The red cover of a toy-like quadcopter has a dark, glossy eye on each side of its nose. This part fills the left opening; 100,000 are needed a year.

Datum: floor under the rotor centre, x left, y rearward, z up, in mm.

- Opening, cut vertically, with corners in plan at (9.9, -31.5), (7.2, -32.9), (5.4, -38.2), (9.5, -33.7).
- The cover is 1 thick. Two flat facets meet across the opening, along the edge from (11.9, -29, 25.9) to (0, -45.9, 15.6). The upper facet also passes through (0, -30, 29.3), the lower through (20.2, -34, 12.1).
- The outside must lie flush with both facets.
- A rib inside the cover occupies x below 4.0.
- It is fitted from inside and must not be pushed in or fall out in a 1 m fall.

Flush outside and fitted from inside means a plug with a flange behind it. The plug follows both facets and fills the cover's 1 mm thickness, with 0.04 mm of gap all round so that the joint hardly shows. The flange adds another 1 mm behind the cover and laps the opening by at least 1.1 mm in plan, which gives the cement its area. Because the flange is larger than the opening, the eye cannot fall outwards. Its inner edge stops at x 4.2, short of the rib.

Smoked polycarbonate gives the dark gloss without paint and stands knocks. Injection moulding gives the folded face directly.

The model, in CadQuery:

```python
"""Left eye."""

import cadquery as cq

WALL = 1.0
DECK_Z = 10.2
RIDGE, BROW, NOSE = (0, -30, 29.3), (11.9, -29, 25.9), (0, -45.9, 15.6)
FRONT_CORNER, REAR_CORNER = (20.2, -34, 12.1), (19.2, 32.6, 22.0)
EYE = [(9.9, -31.5), (7.2, -32.9), (5.4, -38.2), (9.5, -33.7)]
EYE_FLANGE = [(11, -30.3), (7.4, -30.3), (6, -32.4), (4.2, -37.6), (4.2, -39.4), (6, -39.4), (11, -33.8)]


def facet(a, b, c, inside):
    """The plane through three corners, facing away from a point inside."""
    a = cq.Vector(a)
    normal = (cq.Vector(b) - a).cross(cq.Vector(c) - a)
    return cq.Plane(origin=a, normal=normal if normal.dot(a - cq.Vector(inside)) > 0 else -normal)


def faceted(planes, inset, rear):
    """The left half of the solid that lies inset behind all these planes."""
    solid = cq.Workplane(origin=(0, -60, -10)).box(30, rear + 60, 50, centered=False)
    for plane in planes:
        behind = cq.Workplane(plane).workplane(offset=-inset).rect(400, 400).extrude(-200)
        solid = solid.intersect(behind)
    return solid


def canopy_form(inset=0):
    skirt_foot = cq.Vector(REAR_CORNER) + cq.Vector(0.05, 0, -2)
    corners = [(RIDGE, BROW, REAR_CORNER), (BROW, REAR_CORNER, FRONT_CORNER), (RIDGE, BROW, NOSE),
               (BROW, FRONT_CORNER, NOSE), (REAR_CORNER, FRONT_CORNER, skirt_foot)]
    return faceted([facet(*c, inside=(0, 0, 15)) for c in corners], inset, REAR_CORNER[1])


def make_left_eye():
    deck = cq.Workplane("XY", origin=(0, 0, DECK_Z))
    window = deck.polyline(EYE).close().offset2D(-0.04, "intersection").extrude(20)
    flange = deck.polyline(EYE_FLANGE).close().extrude(20).intersect(canopy_form(WALL))  # cemented flange
    return window.intersect(canopy_form()).union(flange).cut(canopy_form(2 * WALL))


result = make_left_eye()
```
